- Floor of a drone's open battery box; rain gets in. 60 a year.
- Datum: centre of its top, y toward the back.
- It lies on two rails at x ±131, with M4 threads at y ±36, ±98 and ±146.
- Wall tabs, 24 x 3 mm: sides at x ±149.5, y ±65 and ±165; back at y 223.5, x 0 and ±85; door at y -223.5, x 0 and ±85. The door tilts by 9 degrees as it lifts out.
- Runners 10 mm wide at x ±45 and ±117, with M4 threads at y -190, -10 and 170.
- A guide on x 0, M4 at y -180, -10 and 170; a post, M4 at y -203. Soft pads prop it at x 0, y ±124.5.
- Two 16 kg batteries, each shared by two runners, at 3 g.
- It should insulate. The shop can't cut carbon fibre.

An insulating, stiff sheet that the shop can cut: 3 mm phenolic laminate, routed in one setting with all its holes.

The outline is 310 x 458 mm, which leaves almost 4 mm of material outside the side walls' slots. Fixed walls get slots 3.3 mm wide. The door's are 3.6, so its tabs can tilt.

Between each battery's runners there are seven slots of 50 x 34 mm. They drain the rain and save weight where nothing stands. They also make the weakest section. A battery at 3 g weighs 471 N. Without help from the soft pads, that bends the floor between the rails with 17 N m where the slots reach full width, and 458 - 7 x 34 = 220 mm of sheet is left. On 330 mm³ that gives 51 MPa, about half of what such laminate takes.

All screw holes are 4.5 mm, so runners and rails can settle before they are tightened.

The part in CadQuery (millimetres):

```python
"""Box floor. Its underside lies on z = 0, so the brief's datum, the top, is at z = 3."""

import cadquery as cq

CLEAR = {3: 3.4, 4: 4.5, 5: 5.5, 6: 6.6, 8: 9}
SHEET = 3
TAB_L = 24
TAB_PLAY = 0.3
END_PLAY = 0.1
RAIL_X = 131
RAIL_PINCH = 146
RAIL_SCREWS = (-98, -36, 36, 98)
BOX_W = 302
BOX_L = 450
BOX_RIM = 4
BOX_END = BOX_L / 2 - SHEET
DOOR_TABS = (-85, 0, 85)
SIDE_TABS = (-165, -65, 65, 165)
DOOR_SLOT_W = 3.6
BOX_VENT, BOX_VENT_X, BOX_VENT_YS = (50, 34), 81, (-160, -110, -60, 0, 60, 110, 160)
RUNNER_XS = (-117, -45, 45, 117)
RUNNER_SCREWS = (-190, -10, 170)
GUIDE_SCREWS = (-180, -10, 170)
BOX_POST_Y = -203
BOTH = (1, -1)

TAB_SLOT = (TAB_L + TAB_PLAY + SHEET + TAB_PLAY, SHEET + TAB_PLAY)
DOOR_SLOT = (TAB_L + TAB_PLAY + DOOR_SLOT_W, DOOR_SLOT_W)

RUNNER_HOLES = [(x, y) for x in RUNNER_XS for y in RUNNER_SCREWS]
GUIDE_HOLES = [(0, y) for y in GUIDE_SCREWS]
RAIL_HOLES = [(s * RAIL_X, y) for y in (*RAIL_SCREWS, RAIL_PINCH, -RAIL_PINCH) for s in BOTH]


def box_deck(back_tabs):
    return (
        cq.Workplane("XY")
        .rect(BOX_W + 2 * BOX_RIM, BOX_L + 2 * BOX_RIM)
        .extrude(SHEET)
        .edges("|Z")
        .fillet(BOX_RIM)
        .pushPoints([(s * (BOX_W - SHEET) / 2, y) for y in SIDE_TABS for s in BOTH])
        .slot2D(*TAB_SLOT, 90)
        .cutBlind(SHEET)
        .pushPoints([(x, BOX_END + SHEET / 2) for x in back_tabs])
        .slot2D(*TAB_SLOT)
        .cutBlind(SHEET)
        .pushPoints([(s * BOX_VENT_X, y) for s in BOTH for y in BOX_VENT_YS])
        .slot2D(*BOX_VENT)
        .cutBlind(SHEET)
        .pushPoints([*RUNNER_HOLES, (0, BOX_POST_Y)])
        .circle(CLEAR[4] / 2)
        .cutBlind(SHEET)
    )


def make_box_floor():
    return (
        box_deck(DOOR_TABS)
        .pushPoints([(x, (DOOR_SLOT_W - BOX_L) / 2 - END_PLAY) for x in DOOR_TABS])
        .slot2D(*DOOR_SLOT)  # the door's tabs tilt in them
        .cutBlind(SHEET)
        .pushPoints(RAIL_HOLES + GUIDE_HOLES)
        .circle(CLEAR[4] / 2)
        .cutBlind(SHEET)
    )


result = make_box_floor()
```
